A gripper for cups and cutlery has jointed fingers; this is the outer segment. Coordinates (y outward, z toward the tip) start at the knuckle axis, with the hand shut.

- Inner segment: 19.5 mm wide, rounded to 5 mm radius at the knuckle, with a fork 11.6 mm wide and a 3 mm pin through it. It swings 65° relative to this part.
- Steering link: 3 mm thick, in the middle, on a 3 mm pin, 10 mm long, at (−6.5, 1). Its end has a 2.5 mm radius. It points to (11.5, −40) when shut and swings with the inner segment.
- Both pins turn in the neighbours and must stay fixed here.
- Opposing fingers meet at y = −23, through 1.5 mm rubber pads.
- Tip at z = 39.
- Largest grip load: 67 N across the tip at z = 31.5, also with the hand wide open.
- Wet food and washing; 180 a year.

The 67 N at the tip is held by the two pins as a couple. With the hand wide open their lines of force lie 5.5 mm apart, so the knuckle pin takes 67 × 30.5 / 5.5 = 370 N and the link pin about 415 N. The link pin is 10 mm long and bears on 6.4 mm beside the slot; that is 22 MPa, which PA12 bears. Sintering then gives the slots and curves without tooling.

An ear 11 mm wide fits the fork. A 3.6 mm slot through it is shaped as the fan that the link sweeps. Both holes are reamed 0.03 mm under the pins, so these press in and turn only in the neighbours.

The body is 19.5 mm wide and narrows toward 16.5 mm at the tip, for small objects. Two plane faces take the pads: a sloping one, then an upright one at y = −20.8, which leaves room for the pad and 0.7 mm to the middle.

At the knuckle the back would run out to a feather edge, which sintered nylon doesn't form well. It ends square instead, and runs on to the ear without a crevice.

CAD program (CadQuery, mm):

```python
"""Distal finger, drawn where it sits in the shut hand: y = 0 is the middle between the fingers, and the knuckle axis lies at y = 23, z = 136."""

import math
import cadquery as cq

FINGER = 19.5
FINGER_TIP = 16.5
KNUCKLE_LIP = 3.7  # from the knuckle, along the back of each segment: here its lip ends square, 0.9 thick or more
PIVOT = 3
PIVOT_PRESS = 0.03
ROOT = (41, 95)
KNUCKLE = (23, 136)
KNUCKLE_R = 5
TIP = (4.5, 175)
LINK_OFFSET = (-6.5, 1)  # link and finger are a parallelogram, so the tips stay parallel all the way
LINK_ROOT, LINK_TIP = ((y + LINK_OFFSET[0], z + LINK_OFFSET[1]) for y, z in (ROOT, KNUCKLE))
LINK_EYES = (3.5, 2.5, 3)
EAR_R = 3.8
OPENING = 65
DISTAL_FACE = [(12, 141), (2.2, 160)]
TIP_FACE = [(2.2, 160), (2.2, TIP[1])]
TONGUE = 11
LINK_SLOT = 3.6


def swung(spot, about, angle):
    """A point of a finger, turned outward."""
    turn = math.radians(-angle)
    y, z = spot[0] - about[0], spot[1] - about[1]
    return about[0] + y * math.cos(turn) - z * math.sin(turn), about[1] + y * math.sin(turn) + z * math.cos(turn)


def hull(a, ra, b, rb, width):
    """Two discs and the straight flanks between them."""
    heading, spread = math.atan2(b[1] - a[1], b[0] - a[0]), math.acos((ra - rb) / math.dist(a, b))
    rim = lambda spot, r, angle: (spot[0] + r * math.cos(heading + angle), spot[1] + r * math.sin(heading + angle))
    return (
        cq.Workplane("YZ")
        .moveTo(*rim(a, ra, -spread))
        .lineTo(*rim(b, rb, -spread))
        .threePointArc(rim(b, rb, 0), rim(b, rb, spread))
        .lineTo(*rim(a, ra, spread))
        .threePointArc(rim(a, ra, math.pi), rim(a, ra, -spread))
        .close()
        .extrude(width / 2, both=True)
    )


def before_lip(back):
    """What would be a feather edge, where a segment's back runs out over the knuckle; back: the way that it faces."""
    return (
        cq.Workplane(cq.Plane((0, *KNUCKLE), back, (1, 0, 0)))
        .center((KNUCKLE_R + 1) / 2, 0)
        .rect(KNUCKLE_R + 1, 2 * KNUCKLE_LIP)
        .extrude(FINGER, both=True)
    )


back = (KNUCKLE[0] + 4.5, KNUCKLE[1] + 2.4)
slope = cq.Vector(0, TIP[1] - back[1], back[0] - TIP[0]).normalized()
ear, lip = KNUCKLE_R - 0.2, slope.dot(cq.Vector(0, *back) - cq.Vector(0, *KNUCKLE))
on_back = lambda out, along: (KNUCKLE[0] + out * slope.y - along * slope.z, KNUCKLE[1] + out * slope.z + along * slope.y)

finger = (
    cq.Workplane("YZ")
    .polyline([(DISTAL_FACE[0][0] + 1.5, KNUCKLE[1] + 3), (KNUCKLE[0] - 4, KNUCKLE[1] + 3), back, TIP, TIP_FACE[1], *DISTAL_FACE[::-1]])
    .close()
    .extrude(FINGER / 2, both=True)
    .cut(cq.Workplane("YZ").moveTo(*KNUCKLE).circle(KNUCKLE_R + 0.4).extrude(FINGER, both=True))
    # room for the reamer and the press
    .cut(cq.Workplane("YZ").moveTo(*LINK_TIP).circle(PIVOT + 0.2).extrude(FINGER, both=True))
)

# the tip narrows
beside_tip = (
    cq.Workplane("XZ")
    .polyline([(FINGER / 2, TIP_FACE[0][1]), (FINGER / 2 + 1, TIP_FACE[0][1]), (FINGER / 2 + 1, TIP[1] + 1), (FINGER_TIP / 2, TIP[1] + 1)])
    .close()
    .extrude(40, both=True)
)
finger = finger.cut(beside_tip).cut(beside_tip.mirror("YZ"))
finger = (
    finger.faces(cq.selectors.DirectionSelector(slope))
    .edges()
    .filter(lambda edge: abs(edge.Center().x) > 5)
    .fillet(1.8)
)
finger = finger.cut(before_lip(slope))

# the ear; the back runs on to it without a step
tongue = hull(KNUCKLE, ear, LINK_TIP, EAR_R, TONGUE)
for outline in (
    [KNUCKLE, on_back(ear, 0), on_back(lip, KNUCKLE_LIP), on_back(0, 2 * KNUCKLE_LIP)],
    [LINK_TIP, (KNUCKLE[0] + 2, KNUCKLE[1]), (KNUCKLE[0] + 2, KNUCKLE[1] + 6), (DISTAL_FACE[0][0] + 2, KNUCKLE[1] + 8)],
):
    tongue = tongue.union(cq.Workplane("YZ").polyline(outline).close().extrude(TONGUE / 2, both=True))
finger = finger.union(tongue)

# the fan that the link sweeps, and on to 120 degrees, so that no thin rim is left at the ear's inner side
fan = cq.Workplane("YZ")
for angle in (0, OPENING, 120):
    fan = fan.add(hull(LINK_TIP, LINK_EYES[1] + 0.5, swung(LINK_ROOT, LINK_TIP, angle), LINK_EYES[0] + 0.5, LINK_SLOT))
finger = finger.cut(fan.combine())

pivots = cq.Workplane("YZ").pushPoints([KNUCKLE, LINK_TIP]).circle((PIVOT - PIVOT_PRESS) / 2).extrude(FINGER / 2, both=True)
result = finger.cut(pivots)
```
